This fixed housing holds the wheel bearings of a hydraulic wheel motor and closes its oil-filled case. Depths run from its cam-ring face toward the wheel, in mm.

- Outer cup 150 x 32.5, back at 92, entered from the wheel. Inner cup 175 x 33, back at 62.5, entered from the cam.
- Oil seal 120 x 12 at 70 to 82; dirt seal 160 x 16 at 138 to 154.
- Cam ring 326 across; its opening reaches radius 142 every 45° from 0°, and 126 midway. Sixteen M16 screws on a 290 circle, 5.7° either side of midway. Two 8 mm pins on 304, at 10° and 190°. Seal 10 bar; screws stay dry.
- A turning rim, radius 87 to 92, spans 146 to 154. Keep mud out.
- A rotor of radius 125 enters 6.5.
- Radial loads 75 kN outer, 25 inner; 104 kN thrust toward the wheel on the inner cup.
- The outer bearing is regreased.
- An M12 eye bolt lifts the 136 kg motor at depth 15.
- 3,000 a year.

The bearing loads need a stiff, tough body, and the shape is a stepped hollow. At 3,000 a year that suits a cored sand casting in GJS-600, turned from both ends.

Each cup seats against a 7 mm shoulder, so the 104 kN thrust runs straight into the iron. Every seat has a lead-in. The neck is about 20 mm thick round the outer cup and has 2° of draft. It widens to a 328 mm rim for the cam ring's screws. A cast hollow between the inner seat and the rim evens the wall.

The O-ring groove follows the cam opening in lobes and passes inside the screw holes, which keeps them dry. It is 1.9 mm deep.

At the wheel's end a lip of radius 86 reaches inside the turning rim, with 1 mm gaps, as a labyrinth. One M10 x 1 hole lets grease in behind the outer bearing; another lets it out in front. The M12 lifting thread is in the rim, 15 mm from the cam face.

The model, in CadQuery:

```python
"""Bearing support. Heights run from the end of its neck, z = 0, up to the cam-ring face at 145; a depth in the brief is 145 less the height."""

from math import cos, radians, sin, tan
import cadquery as cq

EDGE, TIGHT = 1, 0.03  # usual chamfer; interference across a bearing seat
DRAFT = 2
CARBIDE = 140  # point angle of carbide drills
GUARD_R = 87
GUARD_H = 8
GUARD_GAP = 1
OUTER_BEARING = (100, 150, 39, 39, 32.5, 11)  # 33020, packed with grease
INNER_BEARING = (90, 175, 48, 45, 33, 29)  # T7FC090, steep for the thrust, in the case's oil
DIRT_SEAL = (130, 160, 16)
OIL_SEAL = (95, 120, 12)
SUPPORT_R, SUPPORT_H, RIM_H = 164, 145, 44
NECK_R, NECK_H, NECK_BLEND = 94.5, 68, 25
NOTCH_W, NOTCH_H, NOTCH_DEPTH, NOTCH_FLARE = 25, 12, 16, 22
OUTER_CUP_AT, OIL_SEAL_AT, INNER_CUP_AT = 53, 63, 82.5  # shoulders
SHOULDER, CASE_R, CASE_DEPTH = 7, 128, 18
SUMP = [(101, 132), (104, 100, 6), (121, 108, 6), (124, 132)]  # cast hollow that evens the wall
NIPPLE_AT, RELIEF_AT, GREASE_BORE = 56.5, 13, 5  # grease goes in behind the outer bearing and out in front of it
GREASE_D = 10
GREASE_PITCH = 1
GREASE_SEAT_D = 18
GREASE_SEAT_R = 93
GREASE_TAP, GREASE_DRILL = 7.5, 10
EYE_D, EYE_CORE, EYE_TAP, EYE_DRILL, EYE_AT = 12, 10.2, 24, 28, 130  # for an eye bolt ISO 3266, by the centre of mass
LOBES = 8
SCREW_D = 16
SCREW_CIRCLE = 290
SCREW_SPREAD = 5.7
SCREW_TAP, SCREW_DRILL, TAP_DRILL_D = 33, 38, 14
CAM_PIN_D = 8
CAM_PIN_R = 152
CAM_PIN_ANGLE = 10
CAM_PIN_DEPTH = 12
CAM_GROOVE = ((133.5, -15, 12), (169, 0, 36), (133.5, 15, 12))
FACE_GROOVE_W, FACE_GROOVE_DEPTH = 3.4, 1.9
LOBE = 360 / LOBES


def polar(r, angle):
    return r * cos(radians(angle)), r * sin(radians(angle))


SCREW_XY = [polar(SCREW_CIRCLE / 2, LOBE * (k + 0.5) + side * SCREW_SPREAD) for k in range(LOBES) for side in (-1, 1)]
CAM_PIN_XY = [polar(CAM_PIN_R, CAM_PIN_ANGLE + side) for side in (0, 180)]
GREASE_DEPTH = GREASE_SEAT_R - OUTER_BEARING[1] / 2 + SHOULDER + EDGE


def cam_groove_corners(aside=0):
    """Corners (x, y, bend) of the cam O-ring's line, or of one that runs so far outside it."""
    points = [cq.Vector(*polar(r, LOBE * k + a)) for k in range(LOBES) for r, a, _ in CAM_GROOVE]
    corners = []
    for k, (*_, bend) in enumerate(CAM_GROOVE * LOBES):
        before = (points[k] - points[k - 1]).normalized()
        after = (points[(k + 1) % len(points)] - points[k]).normalized()
        point = points[k] + (before + after).cross(cq.Vector(0, 0, 1)) * (aside / (1 + before.dot(after)))
        corners.append((point.x, point.y, bend + (aside if before.cross(after).z > 0 else -aside)))
    return corners


def rounded(corners):
    """A polygon of (x, y) or (x, y, blend radius)."""
    section = cq.Sketch().polygon([p[:2] for p in [*corners, corners[0]]])
    for x, y, blend in (p for p in corners if len(p) == 3):
        section = section.vertices(cq.selectors.NearestToPointSelector((x, y, 0))).fillet(blend).reset()
    return section


def cam_groove():
    outer, inner = (
        cq.Workplane("XY").placeSketch(rounded(cam_groove_corners(aside))).extrude(FACE_GROOVE_DEPTH)
        for aside in (FACE_GROOVE_W / 2, -FACE_GROOVE_W / 2)
    )
    return outer.cut(inner)


def turned(points):
    """A half section of (r, z) or (r, z, blend radius), revolved about Z."""
    return cq.Workplane("XZ").placeSketch(rounded(points)).revolve(360, (0, 0, 0), (0, 1, 0))


def point_length(d, angle=CARBIDE):
    return d / 2 / tan(radians(angle / 2))


def drilled(d, depth, thread_d=0, thread_depth=0):
    """A blind hole down from z = 0 with its point, and its thread if it is tapped."""
    mouth = [(thread_d / 2, 0), (thread_d / 2, -thread_depth), (d / 2, -thread_depth)] if thread_d else [(d / 2, 0)]
    return turned([(0, 0), *mouth, (d / 2, -depth), (0, -depth - point_length(d))])


def support_outside():
    slope, rim = tan(radians(DRAFT)), SUPPORT_H - RIM_H
    return [(NECK_R, 0), (NECK_R + NECK_H * slope, NECK_H, NECK_BLEND), (SUPPORT_R, rim)]


SUPPORT_LIP = [(GUARD_R - GUARD_GAP, -GUARD_H), (GUARD_R - GUARD_GAP, 0)]


def support_bore():
    """From the wheel's end the seats of dirt seal and outer cup, from the cam's those of oil seal and inner cup; each has a lead-in."""
    dirt, outer, oil, inner = DIRT_SEAL[1] / 2, (OUTER_BEARING[1] - TIGHT) / 2, OIL_SEAL[1] / 2, (INNER_BEARING[1] - TIGHT) / 2
    seat = lambda r, mouth, floor: [(r + EDGE, mouth), (r, mouth + (2 if floor > mouth else -2) * EDGE), (r, floor)]
    front, waist, back, floor = OUTER_CUP_AT - OUTER_BEARING[4] - 2 * EDGE, OUTER_CUP_AT + SHOULDER, OIL_SEAL_AT + OIL_SEAL[2] + 2 * EDGE, SUPPORT_H - CASE_DEPTH
    wheel_end = [*seat(dirt, -GUARD_H, front), *seat(outer, front, OUTER_CUP_AT), (outer - SHOULDER, OUTER_CUP_AT), (outer - SHOULDER, waist)]
    cam_end = [(CASE_R, SUPPORT_H), (CASE_R, floor), *seat(inner, floor, INNER_CUP_AT), (inner - SHOULDER, INNER_CUP_AT), (inner - SHOULDER, back),
               *seat(oil, back, OIL_SEAL_AT), (oil - SHOULDER, OIL_SEAL_AT), (oil - SHOULDER, waist)]
    return wheel_end, cam_end


def support_notch():
    """The cast notch in the rim."""
    roof = cq.Plane(origin=(0, -SUPPORT_R, SUPPORT_H - RIM_H + NOTCH_H), xDir=(1, 0, 0), normal=(0, 0, -1))
    return (
        cq.Workplane(roof)
        .placeSketch(cq.Sketch().rect(NOTCH_W, 2 * NOTCH_DEPTH).vertices().fillet(5).reset())
        .extrude(RIM_H, taper=-NOTCH_FLARE)
        .faces(cq.selectors.DirectionMinMaxSelector(cq.Vector(0, 0, 1)))
        .edges()
        .fillet(3)
    )


wheel_end, cam_end = support_bore()
support = (
    turned(SUPPORT_LIP + support_outside() + [(SUPPORT_R, SUPPORT_H - EDGE), (SUPPORT_R - EDGE, SUPPORT_H)] + cam_end + wheel_end[::-1])
    .cut(support_notch())
    .cut(turned(SUMP))
    .cut(cam_groove().translate((0, 0, SUPPORT_H - FACE_GROOVE_DEPTH)))
)

grease_hole = (
    drilled(GREASE_D - GREASE_PITCH, GREASE_DRILL, GREASE_D, GREASE_TAP)
    .union(cq.Workplane("XY").circle(GREASE_SEAT_D / 2).extrude(NECK_BLEND))
    .union(cq.Workplane("XY").circle(GREASE_BORE / 2).extrude(-GREASE_DEPTH))
    .rotate((0, 0, 0), (1, 0, 0), -90)
)
for z in (NIPPLE_AT, RELIEF_AT):
    support = support.cut(grease_hole.translate((0, GREASE_SEAT_R, z)))

eye_hole = drilled(EYE_CORE, EYE_DRILL, EYE_D, EYE_TAP).rotate((0, 0, 0), (1, 0, 0), -90)
support = support.cut(eye_hole.translate((0, SUPPORT_R, EYE_AT)))

screw_hole = drilled(TAP_DRILL_D, SCREW_DRILL, SCREW_D, SCREW_TAP)
for x, y in SCREW_XY:
    support = support.cut(screw_hole.translate((x, y, SUPPORT_H)))

cam_pin_hole = drilled(CAM_PIN_D, CAM_PIN_DEPTH)
for x, y in CAM_PIN_XY:
    support = support.cut(cam_pin_hole.translate((x, y, SUPPORT_H)))

result = support
```
